Blunt fish hooks are touched up with a small file that folds into a multitool's handle, beside one side plate.

- Datum: pivot axis; x along the stowed file, y toward the handle's back.
- Pivot pin 4.9 mm. The spacers on either side leave 1.2 mm.
- Over the base lies a leaf spring 1.2 mm thick, its underside at y = 5 from x = 15.6 to 32. Behind that it slopes up (2.7° at rest, 6° at most) to its end 2.3 mm behind the pin. It is the detent for both rest positions, half a turn apart, and its end is the stop.
- Fingernail access through the plate, up to y = -4.8, from x = 23.5 to 31.
- 70 mm free for the length.
- Pressure when filing: 20 N at the tip, square to the face.
- Used wet, near salt water.
- Yearly need: 50,000.

With 1.2 mm to work in, bending across the face governs. 20 N at the tip, 64.5 mm out, gives about 380 MPa near the base, where the file is 11 mm wide. Steel 420 at 55 HRC carries that; how well it cuts hardened hooks is to be tested.

Teeth are on one face only, because teeth on both would thin the blade twice. They are 0.28 mm deep and leave 0.92 mm. They stand at 0.8 mm pitch, slanted by 20°, and run from x = 35.5 out to the tip, where a hook is easy to reach. Each has a clearance of 20° behind a sharp crest.

The blank is tumbled before the teeth are milled, and afterwards only hardened and passivated, so nothing rounds the crests.

The nail groove, 0.55 mm deep, ends just before the first tooth. The base follows the leaf: an R6.6 round, a flat for each rest position and an undercut shoulder against the leaf's end.

CAD program (FreeCAD, mm):

```python
"""File."""

from math import cos, radians, sin, tan
import FreeCAD as App
import Part
from FreeCAD import Vector

BORE = 5
LEAF_Y = 5
LEAF_SLOPE = 6
LEAF_TAIL = 3
BASE_R, STOWED_FLAT, OPEN_FLAT, SPINE = 6.6, 5.9, 5.8, -7.8  # the cam, and the heights of its two corners
KICK = [(8, LEAF_Y - 0.3, 4), (11.5, LEAF_Y + 0.2, 1)]  # meets the leaf as it lies on the stowed flats
NICK_X = 27
NICK_RIM = 1.1
NICK_DEPTH = 0.55
NICK_R = 40
NICK_W = 3
FILE_T, FILE_SPINE = 1.2, -6.4
CUT_FROM, CUT_PITCH, CUTS, CUT_DEPTH, CUT_SLANT = 35.5, 0.8, 36, 0.28, 20  # sharp teeth on the +z face, which looks toward the side plate, out to the tip
CUT_RAKE, CUT_CLEARANCE = 12, 20
FILE = [(14, 4.6, 3), (45, 4.6, 4), (48, 2.6, 2), (51, 4.7, 4), (64.5, 2.6, 2.5), (64.5, -2.4, 2.5), (52, -6.2, 8), (48, -5, 4), (44, FILE_SPINE, 6),
        (12, FILE_SPINE, 6), (8, SPINE, 6)]


def outline(corners):
    """The edges of the open path through corners (x, y, radius), the first and last of which are sharp."""
    points = [Vector(x, y, 0) for x, y, _ in corners]
    edges = []
    last = points[0]
    for before, point, after, corner in zip(points, points[1:], points[2:], corners[1:]):
        radius = corner[2]
        if not radius:
            edges.append(Part.makeLine(last, point))
            last = point
            continue
        to_before = (before - point).normalize()
        to_after = (after - point).normalize()
        half = to_before.getAngle(to_after) / 2
        start = point + to_before * (radius / tan(half))
        middle = point + (to_before + to_after).normalize() * (radius / sin(half) - radius)
        end = point + to_after * (radius / tan(half))
        edges.append(Part.makeLine(last, start))
        edges.append(Part.Arc(start, middle, end).toShape())
        last = end
    edges.append(Part.makeLine(last, points[-1]))
    return edges


def blank(corners, t):
    """The base that all implements share (cam, two detent flats, kick, stop shoulder), and the outline from kick to spine.
    Open, a corner stands 0.2 above the leaf as it lies on the stowed bases: it takes the whole leaf, which turns it to the stop with 0.2 N m.
    The shoulder is undercut by the leaf's slope, so that the leaf's end cannot jump it."""
    stowed, opened = ((-(BASE_R ** 2 - y ** 2) ** 0.5, y) for y in (STOWED_FLAT, -OPEN_FLAT))
    shoulder, root = ((LEAF_TAIL / cos(radians(LEAF_SLOPE)) + y * tan(radians(LEAF_SLOPE)), y) for y in (SPINE, -OPEN_FLAT))
    edges = outline([(*stowed, 0), *KICK, *corners, (*shoulder, 0), (*root, 0.3), (*opened, 0)])
    edges.append(Part.Arc(Vector(*opened, 0), Vector(-BASE_R, 0, 0), Vector(*stowed, 0)).toShape())
    body = Part.Face(Part.Wire(edges)).extrude(Vector(0, 0, t))
    body.translate(Vector(0, 0, -t / 2))
    return body.cut(Part.makeCylinder(BORE / 2, 2 * t, Vector(0, 0, -t)))


# the cutter of the nail groove
nick = Part.makeCylinder(
    NICK_R,
    NICK_W,
    Vector(NICK_X, FILE_SPINE + NICK_RIM / 2, FILE_T / 2 + NICK_R - NICK_DEPTH),
    Vector(0, 1, 0),
)

front, back = -CUT_DEPTH * tan(radians(CUT_RAKE)), CUT_DEPTH / tan(radians(CUT_CLEARANCE))
crest = CUT_PITCH / (back - front)  # neighbouring cuts meet at this share of their depth
profile = [(front, CUT_DEPTH)]
for i in range(CUTS):
    profile.append((i * CUT_PITCH, 0))
    if i < CUTS - 1:
        profile.append((i * CUT_PITCH + back * crest, CUT_DEPTH * crest))
profile.append(((CUTS - 1) * CUT_PITCH + back, CUT_DEPTH))

slant = radians(CUT_SLANT)
origin = Vector(CUT_FROM, 0, FILE_T / 2 - CUT_DEPTH)
along = Vector(cos(slant), sin(slant), 0)
across = Vector(sin(slant), -cos(slant), 0)
points = [origin - across * 20 + along * x + Vector(0, 0, z) for x, z in profile]
teeth = Part.Face(Part.makePolygon(points + points[:1])).extrude(across * 40)

result = blank(FILE, FILE_T).cut(nick).cut(teeth).removeSplitter()
Part.show(result)
```
